Two spur gears in a robot's wrist must run without play, although the castings vary. The small gear's shaft is to be adjustable sideways by a few tenths of a millimetre at assembly, then locked. You design the carrier for its bearings.

It sits in a 23 mm bore in aluminium, against a shoulder that is your datum. The bore's axis lies 0.5 mm below the level plane through the two gears' axes. Both bearings are 19 mm outside: one from 0 to 6, the other from 29 to 34. Gear teeth begin at 34.5, so end before that. The shaft between the bearings is 10 mm thick.

At 20 from the shoulder the casting has an M6 thread from above and an M10x1 grease hole from below, 8.9 mm clear and 9 mm deep to the bore; there is no other access. The gears as cut have about 0.05 mm of backlash. The front bearing is loaded with about 460 N at peak. 400 a year.

With access only through two radial holes, turning is the easiest motion to give, so the carrier is an eccentric sleeve. Its outside is 22.98 mm and both bearing seats lie 0.5 mm off its centre. Taking up 0.05 mm of backlash needs the gears about 0.07 mm closer, which is some 8° of turn.

A 3 mm cross hole takes a 2 mm pin through the lower opening to turn the sleeve. A 3 mm pin would meet the opening's edge at about 8°, with nothing left for the castings. The thinner one can lean in its hole: held upright in a pin vice and pushed sideways, it reaches some 17° each way, which moves the shaft 0.15 mm to either side, 0.3 mm in all. Levered by its outer end it would lean the other way, and meet the edge before the sleeve has turned 1°. The M6 screw from above locks it, and it bears in a groove 7 mm wide and 22 mm in diameter, so the mark it leaves cannot jam the sleeve in its bore.

I turn it from C45, because the wall beside the seats is only 1.5 mm at its thinnest. The length is 34 mm with a 16 mm bore between the seats. Both seats are bored off centre, clocked by the cross hole, so they stay in line.

The part in CadQuery (millimetres):

```python
"""Lay sleeve. Its axis is X, with the casting's shoulder at X = 20, and Z is up."""

import cadquery as cq

LEAD_IN = 0.5
BEARING_6800 = (10, 19, 5)  # bore, outside, width
BEARING_698 = (8, 19, 6)
LAY_SLEEVE_D, LAY_SLEEVE_X, LAY_SLEEVE_BORE, ECCENTRIC, SLEEVE_PLAY = 23, (20, 54), 16, 0.5, 0.02
LOCK_X = 40
LOCK_GROOVE = (22, 7)  # diameter, width
LAY_BEARINGS_X = (LAY_SLEEVE_X[0], LAY_SLEEVE_X[1] - BEARING_6800[2])
TOMMY_HOLE = 3

# The turned outside, with a chamfer at each end
sleeve = (
    cq.Workplane("YZ", origin=(LAY_SLEEVE_X[0], 0, 0))
    .circle((LAY_SLEEVE_D - SLEEVE_PLAY) / 2)
    .extrude(LAY_SLEEVE_X[1] - LAY_SLEEVE_X[0])
    .faces("<X or >X")
    .chamfer(0.3)
)

# The lock groove
groove = (
    cq.Workplane("YZ", origin=(LOCK_X - LOCK_GROOVE[1] / 2, 0, 0))
    .circle(LAY_SLEEVE_D / 2 + 1)
    .circle(LOCK_GROOVE[0] / 2)
    .extrude(LOCK_GROOVE[1])
)

# The through bore
bore = (
    cq.Workplane("YZ", origin=(LAY_SLEEVE_X[0], 0, 0))
    .circle(LAY_SLEEVE_BORE / 2)
    .extrude(LAY_SLEEVE_X[1] - LAY_SLEEVE_X[0])
)
sleeve = sleeve.cut(groove).cut(bore)

# The eccentric bearing seats; each seat has a lead-in
for x, (_, outside, width) in zip(LAY_BEARINGS_X, (BEARING_698, BEARING_6800)):
    seat = cq.Workplane("YZ", origin=(x, 0, ECCENTRIC)).circle(outside / 2).extrude(width)
    sleeve = sleeve.cut(seat)
sleeve = sleeve.faces("<X or >X").edges(cq.selectors.RadiusNthSelector(0)).chamfer(LEAD_IN)

# The tommy hole, through the wall under the groove
tommy_hole = (
    cq.Workplane("XY", origin=(LOCK_X, 0, -LOCK_GROOVE[0] / 2 - 0.5))
    .circle(TOMMY_HOLE / 2)
    .extrude((LOCK_GROOVE[0] - LAY_SLEEVE_BORE) / 2 + 1)
)

result = sleeve.cut(tommy_hole)
```
